A pilot reads a drone's heading from a coloured light at each boom's tip. This part covers that light, spreads it, and holds its small circuit board.

The board is 22 x 12 x 1.2 mm with 2.5 mm corner radii. Three LEDs on its outer face stand up to 2 mm high; its wires leave from the back.

It all goes on a flat metal end face. From the board's centre, the flat reaches 13.5 mm to each side, 8 mm down and 8.5 mm up. Its top 1.5 mm is the edge of a separate lid, which must still come off. An opening for the wires is 14 mm wide and reaches from 0.5 mm below the centre to 7 mm above. A round hollow of 28.15 mm diameter, centred 17.5 mm below, cuts into the flat's lower edge; a plug fills it to 0.6 mm behind the face.

Expect knocks, dust and sun, but no real load. The light must be visible from the sides as well as from ahead. Yearly need: 300.

The cover has to pass light and locate a board, so I print it in translucent resin. That gives the stepped pocket without a mould, and the cloudy material blends three LEDs into one patch. Left bare, the resin would yellow and turn brittle in the sun, so the outside gets a clear UV-blocking lacquer before the cover is fitted. The back is masked meanwhile, as the glue must grip bare resin.

The outside is 26 x 15 mm and 7 mm high. It stays within the end face's outline and overlaps the wire opening all round, by 0.5 mm at the top and 6 mm or more elsewhere. The outer edges are rounded by 3 mm, which sends light sideways and sheds knocks.

At the back, a recess 22.6 x 12.6 mm and 1.2 mm deep takes the board flush, with 0.3 mm of play each side. A deeper pocket, 20.6 x 11 mm, leaves a narrow ledge for the board's edge to rest on and 3 mm of room for the LEDs. The window in front of them is 2.8 mm thick. The rim round the board is 1.2 to 1.7 mm wide. It is glued mainly at its sides, as the hollow leaves the middle of its lower edge without backing. Dust would get in there, through the 0.6 mm gap in front of the plug and the play round the board, so the board is glued into its recess all round before the cover is fitted. That glue is wiped flush, to let the rim sit flat. The cover's top 0.5 mm laps over the lid and gets no glue.

The model, in FreeCAD:

```python
"""Light lens."""

import FreeCAD as App
import Part
from FreeCAD import Vector

THIN_BOARD_T = 1.2
LIGHT_LENS = (26, 15, 7)
LIGHT_BOARD = (22, 12)


def block(x, y, z, radius):
    """A box between pairs of limits, its upright edges rounded."""
    box = Part.makeBox(x[1] - x[0], y[1] - y[0], z[1] - z[0], Vector(x[0], y[0], z[0]))
    upright = [e for e in box.Edges if abs(e.Vertexes[0].Z - e.Vertexes[1].Z) > 0.01]
    return box.makeFillet(radius, upright)


def span(half, middle=0):
    return middle - half, middle + half


# Outside: clear UV-blocking lacquer. Back: masked, bare for the glue. The board is glued in all round, against dust.
piece = block(span(LIGHT_LENS[0] / 2), span(LIGHT_LENS[1] / 2), (0, LIGHT_LENS[2]), 4)
piece = piece.makeFillet(3, [e for e in piece.Edges if e.CenterOfMass.z > LIGHT_LENS[2] - 0.01])
piece = piece.cut(block(span(LIGHT_BOARD[0] / 2 + 0.3), span(LIGHT_BOARD[1] / 2 + 0.3), (0, THIN_BOARD_T), 2.5))
piece = piece.cut(block(span(LIGHT_BOARD[0] / 2 - 0.7), span(LIGHT_BOARD[1] / 2 - 0.5), (0, 4.2), 2))

result = piece
Part.show(result)
```
